An engine gear turns a water pump through this gear, which sits on the end of the pump's shaft. Distances run from its outer face towards the pump.

- Mesh: module 1.5, 20° pressure angle, 42 mm pitch circle.
- Shaft: plain bronze seat, 16.045 mm h6, with a 1.5 mm lead-in taper at the outer face. No other drive feature.
- The gear must butt against the bearing's inner ring at 24.9 mm (17 mm bore, 24.4 mm outside) without touching the outer ring.
- A retaining ring from 23.1 to 24.9 mm leaves 31 mm clear across its lugs.
- The pump, gear first, passes a 63.5 mm opening.
- Torque 4 N m, which is 190 N along the teeth, at up to 3,000 rpm in engine oil.
- 1,000 a year.

A 42 mm pitch circle at module 1.5 gives 28 teeth and a 45 mm tip circle, which clears the opening. The teeth are 9.5 mm wide. Bending at their roots is about 190 / (9.5 × 1.5 × 0.35) = 38 MPa, so wear matters more than strength. The gear is turned and hobbed from 16MnCr5, then case hardened. Teeth are thinned by 0.1 mm for backlash.

The bore is ground to 16 H6 after hardening, because its grip is the only drive. It runs the full 24.9 mm, with 22.9 mm in contact. Even with a hub only 23 mm across, the loosest pair carries about 33 N m at a friction of 0.06.

Behind the teeth the hub is 35 mm, below the 38.25 mm root circle, so the hob runs out freely. That is too large to pass the retaining ring, so it stops at 19 mm. A 23 mm nose goes on through the ring and meets only the bearing's inner ring.

CAD program (CadQuery, mm):

```python
"""Drive gear."""

import math
import cadquery as cq

EDGE = 0.5
BEARING_X = -10
GEAR_MODULE, GEAR_TEETH, GEAR_W, GEAR_X, GEAR_BACKLASH = 1.5, 28, 9.5, -34.9, 0.1
GEAR_D, GEAR_L = GEAR_MODULE * (GEAR_TEETH + 2), BEARING_X - GEAR_X
GEAR_BORE, GEAR_HUB_D, GEAR_HUB_L, GEAR_NOSE_D, GEAR_BLEND = 16, 35, 19, 23, 1.5


def polar(r, angle):
    return cq.Vector(r * math.cos(math.radians(angle)), r * math.sin(math.radians(angle)))


def involute_teeth(module, teeth, pressure_angle, tooth, root_d, tip_d):
    """Outline of teeth that are tooth thick on the pitch circle, with one on +x."""
    angle, pitch_r, root, tip = math.radians(pressure_angle), module * teeth / 2, root_d / 2, tip_d / 2
    base = pitch_r * math.cos(angle)

    def half(r):
        roll = math.acos(min(base / r, 1))
        return math.degrees(tooth / (2 * pitch_r) + math.tan(angle) - angle - math.tan(roll) + roll)

    start = max(base, root)
    radii = [start + (tip - start) * k / 4 for k in range(5)]
    foot = half(start) + (math.degrees(0.2 * module / root) if root < base else 0)
    edges = []
    for k in range(teeth):
        a, b = 360 * k / teeth, 360 * (k + 1) / teeth
        for side in (-1, 1):
            edges.append(cq.Edge.makeSpline([polar(r, a + side * half(r)) for r in radii]))
            if root < base:
                edges.append(cq.Edge.makeTangentArc(
                    polar(base, a + side * half(base)), polar(-1, a + side * half(base)), polar(root, a + side * foot)))
        edges.append(cq.Edge.makeThreePointArc(polar(tip, a - half(tip)), polar(tip, a), polar(tip, a + half(tip))))
        edges.append(cq.Edge.makeThreePointArc(polar(root, a + foot), polar(root, (a + b) / 2), polar(root, b - foot)))
    return cq.Workplane("XY").newObject([cq.Wire.assembleEdges(edges)]).toPending()


blank = (
    cq.Workplane("XZ")
    .moveTo(GEAR_BORE / 2, EDGE)
    .lineTo(GEAR_BORE / 2 + EDGE, 0)
    .lineTo(GEAR_D / 2 - EDGE, 0)
    .lineTo(GEAR_D / 2, EDGE)
    .lineTo(GEAR_D / 2, GEAR_W - EDGE)
    .lineTo(GEAR_D / 2 - EDGE, GEAR_W)
    .lineTo(GEAR_HUB_D / 2 + GEAR_BLEND, GEAR_W)
    .tangentArcPoint((-GEAR_BLEND, GEAR_BLEND))
    .lineTo(GEAR_HUB_D / 2, GEAR_HUB_L - EDGE)
    .lineTo(GEAR_HUB_D / 2 - EDGE, GEAR_HUB_L)
    .lineTo(GEAR_NOSE_D / 2 + GEAR_BLEND, GEAR_HUB_L)
    .tangentArcPoint((-GEAR_BLEND, GEAR_BLEND))
    .lineTo(GEAR_NOSE_D / 2, GEAR_L - EDGE)
    .lineTo(GEAR_NOSE_D / 2 - EDGE, GEAR_L)
    .lineTo(GEAR_BORE / 2 + EDGE, GEAR_L)
    .lineTo(GEAR_BORE / 2, GEAR_L - EDGE)
    .close()
    .revolve()
)

teeth = involute_teeth(
    GEAR_MODULE, GEAR_TEETH, 20, math.pi * GEAR_MODULE / 2 - GEAR_BACKLASH, GEAR_D - 4.5 * GEAR_MODULE, GEAR_D + EDGE
).extrude(GEAR_W)
gaps = cq.Workplane("XY").circle(GEAR_D).extrude(GEAR_W).cut(teeth)

result = blank.cut(gaps)
```
